Four motor drivers on a drone's circuit board each lose about 0.7 W in hover and 2.7 W in short bursts. This piece takes their heat from the back of the board into the air stream below it. The board's back lies 4.8 mm above a plastic deck. Between the board and this piece goes a soft thermal pad, 25 × 25 mm and 1 mm thick, which should be squeezed to 0.8 mm when the board is screwed down. Four small lugs on the deck leave a square of 25.3 mm for it. Air flows along the deck from front to rear. It has to drop in without fasteners, and 50,000 are needed a year.

The deck, the board and the squeezed pad leave exactly 4 mm of height, so the piece is 25 × 25 × 4 mm. It stands on the deck on its own fins, and the board's screws clamp it through the pad. It therefore needs no holes.

A 1 mm base lies against the pad. Below it nine fins, 1 mm thick and 3 mm high, leave eight channels 2 mm wide along the air's way. Fins and channel roofs offer 1,350 + 400 = 1,750 mm² to the air, 2.8 times a flat plate's underside.

The section is the same over the whole length, so it is extruded in 6063 and sawn to 25 mm. That needs no machining of fins, and the alloy extrudes well and conducts well. The pad adds little: 0.8 mm at 3 W/mK over 625 mm² is 0.43 K/W, about 1.2 K in hover.

The part in build123d (millimetres):

```python
"""Heat sink. Its fins lie along the air's way from the front vents to those in the tail."""

from build123d import *

SINK = (25, 4)
SINK_FINS = 9
SINK_WALL = 1


def sink_section():
    """Across the heat sink, as (x, z): a base against the board, and fins that stand on the deck."""
    side, high = SINK
    pitch, outline = (side - SINK_WALL) / (SINK_FINS - 1), [(side / 2, high), (-side / 2, high), (-side / 2, 0)]
    for k in range(SINK_FINS - 1):
        x = k * pitch - side / 2
        outline += [(x + SINK_WALL, 0), (x + SINK_WALL, high - SINK_WALL), (x + pitch, high - SINK_WALL), (x + pitch, 0)]
    return [*outline, (side / 2, 0)]


with BuildPart() as sink:
    with BuildSketch(Plane.XZ):
        Polygon(*sink_section(), align=None)
    extrude(amount=SINK[0] / 2, both=True)

result = sink.part
```
